Three planet gears run on fixed pins in a small winch, and the pins' free ends need support. The same part must keep the gears' grease apart from the motor's cooling air.

Heights count from the outer face of the front cover, whose inner face is at 2 mm. The pins stand in that cover at 16.5 mm radius, at 15, 135 and 255 degrees. They are 4.98 mm thick and end at 11.8. The planets are 26.7 mm across and lie at 3.5 to 9.5; their bearings (5 x 11 x 5) lie at 3.5 to 8.5, in a bore that narrows to 9.5 mm above them. The cover has countersunk M3 holes at 20 mm radius, midway between the pins.

Round you turns a pulley with a 61 mm bore, whose teeth end at 9.6. A 10 mm hub passes through the middle, and its flange starts at 13. Round that flange the motor's fixed winding starts at 12.5. Each pin carries up to 310 N sideways. We build 20 a year.

A plate on three posts does both jobs. It is milled from 7075-T6 in one piece, so that posts and reamed pin holes keep their places to each other.

The plate is 2 mm thick, at 10 to 12 mm, which leaves 0.5 mm over the planets, 0.5 mm under the winding and 1 mm under the hub's flange. At 60.2 mm across it ends 0.4 mm inside the pulley, and its 11 mm bore clears the hub by 0.5 mm. These narrow gaps hold back grease and air without a rubbing seal.

The posts are 7 mm thick and stand on the cover, between the planets, with 1.65 mm to the teeth. Each is tapped M3 for a screw through the cover.

Round each 5 mm pin hole a 6.6 mm collar reaches down to 8.6 mm. It keeps the planet's bearing on its pin with 0.1 mm of play, and it lengthens the hole: even the whole 310 N presses with only 310 / (5 x 3.2) = 19 MPa.

The model, in build123d:

```python
"""Carrier."""

import math
from build123d import *

UP = (Align.CENTER, Align.CENTER, Align.MIN)
DOWN = (Align.CENTER, Align.CENTER, Align.MAX)
COVER_T = 2
PIN_BORE = 5
PIN_W = 5
MODULE = 0.5
SUN_TEETH = 14
PLANET_TEETH = 52
PLANETS, PLANET_START = 3, 135
ORBIT = MODULE * (SUN_TEETH + PLANET_TEETH) / 2
PLANET_Z = 3.5
CARRIER_Z = 10
CARRIER_T = 2
CARRIER_D = 60.2
CARRIER_BORE = 11
POST_R = 20
POST_D = 7
COLLAR_D = 6.6


def polar(radius, angle):
    return (radius * math.cos(math.radians(angle)), radius * math.sin(math.radians(angle)))


PLANET_ANGLES = [PLANET_START + 360 / PLANETS * k for k in range(PLANETS)]
PIN_HOLES = [polar(ORBIT, a) for a in PLANET_ANGLES]
POST_HOLES = [polar(POST_R, a + 180) for a in PLANET_ANGLES]
BOSS_Z = PLANET_Z + PIN_W + 0.1

with BuildPart() as carrier:
    with Locations((0, 0, CARRIER_Z)):
        Cylinder(CARRIER_D / 2, CARRIER_T, align=UP)
        with Locations(*POST_HOLES):
            Cylinder(POST_D / 2, CARRIER_Z - COVER_T, align=DOWN)
        with Locations(*PIN_HOLES):
            Cylinder(COLLAR_D / 2, CARRIER_Z - BOSS_Z, align=DOWN)
    with BuildSketch():
        Circle(CARRIER_BORE / 2)
        for holes, d in ((POST_HOLES, 3), (PIN_HOLES, PIN_BORE)):
            with Locations(*holes):
                Circle(d / 2)
    extrude(amount=CARRIER_Z + CARRIER_T, mode=Mode.SUBTRACT)

result = carrier.part
```
